- Roof of a drone's battery bay, and floor for its computer.
- Datum: plate centre, X across the craft, tail at +Y.
- Four pillars below: M3 threads, 4 mm long, at (±50, ±59); 4 mm pegs at (±50, ±46).
- Computer above, on 5 mm spacers: M2.5 at X −39 and 19, Y ±24.5. It gives off 10 W and needs air from below.
- Cover above, 132 × 100 mm at its rim: M3 threads at (±58, ±31), screwed from below.
- Three computer cables, up to 1.6 mm thick, rise near X −54, Y 12. They end in a plug of 13 × 5 × 8.5 mm, which must pass too.
- Propellers of 89 mm radius turn 38 mm lower, about axes at (±131, ±131). Don't cover them.
- Load: about 0.1 kg of computer and cover, in a 3 g landing.
- Ten needed yearly.

The load is only about 3 N, so 2 mm phenolic laminate is enough. It insulates under the computer and lets its Wi-Fi through. With 2 mm of sheet, a 6 mm screw fills the pillars' 4 mm threads exactly.

The plate is 140 mm wide, just more than the cover. Toward nose and tail its edges slope inward, 99 mm from the propeller axes, so it stays 10 mm outside the blades. Its tips run out to Y ±119.

A 46 × 88 mm window lies under the computer between its screws, and three smaller ones beside it bring in more air. An 18 × 40 mm window at X −52 passes the cables and leaves room for rubber trim on its edge. A triangular opening lightens the tail.

Peg holes are 4.3 mm, so the plate drops over all four pillars before any screw goes in. All cuts go straight through, which makes it a one-set-up routing job.

The model, in FreeCAD:

```python
"""Top plate."""

import math
import FreeCAD as App
import Part
from FreeCAD import Vector

THIN = 2
M25_CLEAR = 2.8
M3_CLEAR = 3.2
FIT = 0.3  # play of the pegs in their holes
DECK_FLAT = 86  # plate centre to its sloping edges, measured square to them
DECK_DIAMOND = DECK_FLAT * math.sqrt(2)
TOP_W, TOP_TIP = 140, 119
WINDOW_R = 8
ROOF_WAY = (18, 40)
ROOF_WAYS = [(-52, 0)]
TOP_WINDOWS = [(-10, 0, 46, 88), (42, 0, 42, 38), (31, -39, 22, 17), (31, 39, 22, 17)]  # air for the computer
TOP_TAIL_WINDOW = [(-50, 56, 5), (50, 56, 5), (0, 107, WINDOW_R)]
PILLAR_X = 50
PILLAR_Y = 52.5
PILLAR_PITCH = 13
PEG_D = 4
HOOD_SCREWS = (116, 62)
COMPUTER_HOLES = (58, 49)
COMPUTER_OFF = -10


def grid(dx, dy, x=0, y=0):
    return [(x + i * dx / 2, y + j * dy / 2) for i in (-1, 1) for j in (-1, 1)]


def about_x(corners):
    """Half an outline, completed by its mirror image."""
    return corners + [(x, -y, *r) for x, y, *r in corners[::-1] if y]


def about_xy(corners):
    """A quarter of an outline, completed about both axes."""
    return about_x(corners + [(-x, y, *r) for x, y, *r in corners[::-1] if x])


def outline(corners):
    """A face through corners (x, y) or (x, y, radius)."""
    points = [Vector(c[0], c[1], 0) for c in corners]
    bends = []  # each corner as its point, or as start, middle and end of its arc
    for i, corner in enumerate(corners):
        p = points[i]
        if len(corner) == 2:
            bends.append([p])
            continue
        r = corner[2]
        u = (points[i - 1] - p).normalize()
        v = (points[(i + 1) % len(points)] - p).normalize()
        half = u.getAngle(v) / 2
        reach = r / math.tan(half)
        middle = p + (u + v).normalize() * (r / math.sin(half) - r)
        bends.append([p + u * reach, middle, p + v * reach])
    edges = []
    for i, bend in enumerate(bends):
        edges.append(Part.LineSegment(bends[i - 1][-1], bend[0]).toShape())
        if len(bend) == 3:
            edges.append(Part.Arc(*bend).toShape())
    return Part.Face(Part.Wire(edges))


PILLAR_SCREWS = grid(2 * PILLAR_X, 2 * PILLAR_Y + PILLAR_PITCH)
PILLAR_PEGS = grid(2 * PILLAR_X, 2 * PILLAR_Y - PILLAR_PITCH)
COMPUTER_BOLTS = grid(*COMPUTER_HOLES, x=COMPUTER_OFF)


def windows(rows, ways, way):
    faces = []
    for x, y, width, length in rows + [(*spot, *way) for spot in ways]:
        face = outline(about_xy([(width / 2, length / 2, WINDOW_R)]))
        faces.append(face.translated(Vector(x, y, 0)))
    return faces


def holes(spots, radius):
    return [Part.makeCylinder(radius, THIN + 2, Vector(x, y, -1)) for x, y in spots]


up = Vector(0, 0, THIN)
plate = outline(
    about_xy([(TOP_W / 2, DECK_DIAMOND - TOP_W / 2, 5), (DECK_DIAMOND - TOP_TIP, TOP_TIP)])
).extrude(up)

openings = windows(TOP_WINDOWS, ROOF_WAYS, ROOF_WAY) + [outline(TOP_TAIL_WINDOW)]
cutters = [face.extrude(up) for face in openings]
cutters += holes(PILLAR_SCREWS + grid(*HOOD_SCREWS), M3_CLEAR / 2)
cutters += holes(PILLAR_PEGS, (PEG_D + FIT) / 2)
cutters += holes(COMPUTER_BOLTS, M25_CLEAR / 2)

result = plate.cut(cutters)
Part.show(result)
```
